- Sits under a spindle frame: keeps two bearings in, carries a sensor board and stop pins, and holds the plate of a lower bearing.
- Datum: spindle axis and the frame's underside; depths run down.
- Frame: 44 mm wide, back face 19 mm behind the axis, M3 threads at ±18.2 mm.
- Bearings: flush with the underside, outer rings 15 mm, inner 8.9 mm. The spindle is 10 mm.
- Lower bearing plate: top at 30 mm depth, M3 screws at 18.2 mm left, 7 back, and 18.2 right, 7 forward.
- A collar turns at 9 to 16 mm depth; its stop sweeps 12.5 mm radius.
- Stop pins: 3 x 12 mm, one each side, ending 10 mm from the axis, 4.2 behind it, 12.5 deep.
- Board: 28 x 22 mm, upright behind the collar, centre 18 deep; M2.5 screws at ±10 mm, 11.5 deep. Its lead leaves left through a 5 mm bush.
- Side load from the lower bearing: 21 N.
- 30 a year.

All these neighbours hang on one axis, so one milled 6061 block holds them together better than a stack of brackets. It is 44 x 30 x 30 mm, with a pocket open to the front and below, so the collar, board and screws can be reached.

The 3 mm roof has a 12 mm hole. It catches the bearings' outer rings and clears both the inner rings and the 10 mm spindle.

The pocket is 29 mm wide, which passes the 28 mm board and leaves the collar's stop 2 mm of room each side. That makes the side walls 7.5 mm thick: enough for a long screw hole right through each one up to the frame, for the lower plate's threads, and to grip 7.5 mm of each 12 mm stop pin. The 4 mm rear wall takes the board's M2.5 threads. The lead's hole goes through the left wall near the bottom.

The holes in sides and legs are drilled in a jig. The two for the stop pins are then reamed to 2.98 mm, so that the pins press in tight.

CAD program (build123d, mm):

```python
"""Sensor housing. Holds the spindle's bearings in, and carries the home board.

The spindle's axis is x = y = 0, with y toward the back. The frame's underside is z = 246, so a depth d lies at z = 246 - d.
"""

from build123d import *

UP = (0, 0, 1)
DOWN = (0, 0, -1)
LEFT = (-1, 0, 0)
FRONT = (0, -1, 0)
BACK = (0, 1, 0)
BELOW = (Align.CENTER, Align.CENTER, Align.MAX)
CUT = Mode.SUBTRACT
SIDES = (-1, 1)
PITCH = {2.5: 0.45, 3: 0.5, 4: 0.7, 5: 0.8, 6: 1.0}
TAP_DRILL = {2.5: 2.05, 3: 2.5, 4: 3.3, 5: 4.2, 6: 5.0}
CLEARANCE = {2.5: 2.9, 3: 3.4, 4: 4.5, 5: 5.5, 6: 6.6}
DOWEL_TIGHT = 2.98


def level(points, z):
    return [(x, y, z) for x, y in points]


RETAINER_HOLE = 12
BUSH_D = 5
REACH = 19
FRAME_W = 44
FRAME_ZS = (246, 302)
HOUSING_H, HOUSING_FRONT, HOUSING_WALL, HOUSING_TOP, HOUSING_ROOM, HOUSING_SCREW_X = 30, -11, 4, 3, 29, 18.2
HOUSING_Z = FRAME_ZS[0] - HOUSING_H
STEADY_SCREWS = [(-HOUSING_SCREW_X, 7), (HOUSING_SCREW_X, -7)]
HOME_BOARD_Z = 228
HOME_BOARD_HOLES = [(-10, 6.5), (10, 6.5)]
HOME_PLUG = (-8.5, -6)
HOME_LEAD = (-6, HOME_BOARD_Z + HOME_PLUG[1])
COLLAR_H = 7
COLLAR_Z = 230
DOG_PIN_Y = 4.2
DOG_PINS = [(s * FRAME_W / 2, DOG_PIN_Y, COLLAR_Z + COLLAR_H / 2) for s in SIDES]


def spots(way, points):
    """Places on a face that looks toward way."""
    return [Plane(origin=point, z_dir=way).location for point in points]


def drilled(way, points, d, depth):
    with Locations(*spots(way, points)):
        Cylinder(d / 2, depth, align=BELOW, mode=CUT)


def tapped(way, points, size, depth, blind=True):
    drilled(way, points, size, depth)
    if blind:
        drilled(way, points, TAP_DRILL[size], depth + 2 * PITCH[size])


def block(xs, ys, zs, mode=Mode.ADD):
    with Locations([(sum(xs) / 2, sum(ys) / 2, sum(zs) / 2)]):
        Box(abs(xs[1] - xs[0]), abs(ys[1] - ys[0]), abs(zs[1] - zs[0]), mode=mode)


def both(width):
    return -width / 2, width / 2


def outline(points, radius=0):
    with BuildSketch() as face:
        with BuildLine():
            Polyline(*points, close=True)
        make_face()
        if radius:
            fillet(face.vertices(), radius)
    return face.sketch


def plate(xs, ys, radius=2):
    return outline([(xs[0], ys[0]), (xs[1], ys[0]), (xs[1], ys[1]), (xs[0], ys[1])], radius)


def along_y(section, start, end, mode=Mode.ADD):
    extrude(Plane.XZ.offset(-start) * section, end - start, dir=BACK, mode=mode)


BOARD_WALL = REACH - HOUSING_WALL
BOARD_SCREWS = [(x, BOARD_WALL, HOME_BOARD_Z + y) for x, y in HOME_BOARD_HOLES]

top = FRAME_ZS[0]
with BuildPart() as housing:
    block(both(FRAME_W), (HOUSING_FRONT, REACH), (HOUSING_Z, top))
    along_y(plate(both(HOUSING_ROOM), (HOUSING_Z - 10, top - HOUSING_TOP), 6.2), HOUSING_FRONT, BOARD_WALL, CUT)
    drilled(UP, [(0, 0, top)], RETAINER_HOLE, HOUSING_TOP)
    drilled(UP, [(s * HOUSING_SCREW_X, 0, top) for s in SIDES], CLEARANCE[3], HOUSING_H)
    tapped(DOWN, level(STEADY_SCREWS, HOUSING_Z), 3, 7)
    tapped(FRONT, BOARD_SCREWS, 2.5, HOUSING_WALL, blind=False)
    drilled(LEFT, [(-FRAME_W / 2, *HOME_LEAD)], BUSH_D, (FRAME_W - HOUSING_ROOM) / 2)
    for s, at in zip(SIDES, DOG_PINS):
        drilled((s, 0, 0), [at], DOWEL_TIGHT, (FRAME_W - HOUSING_ROOM) / 2)

result = housing.part
```
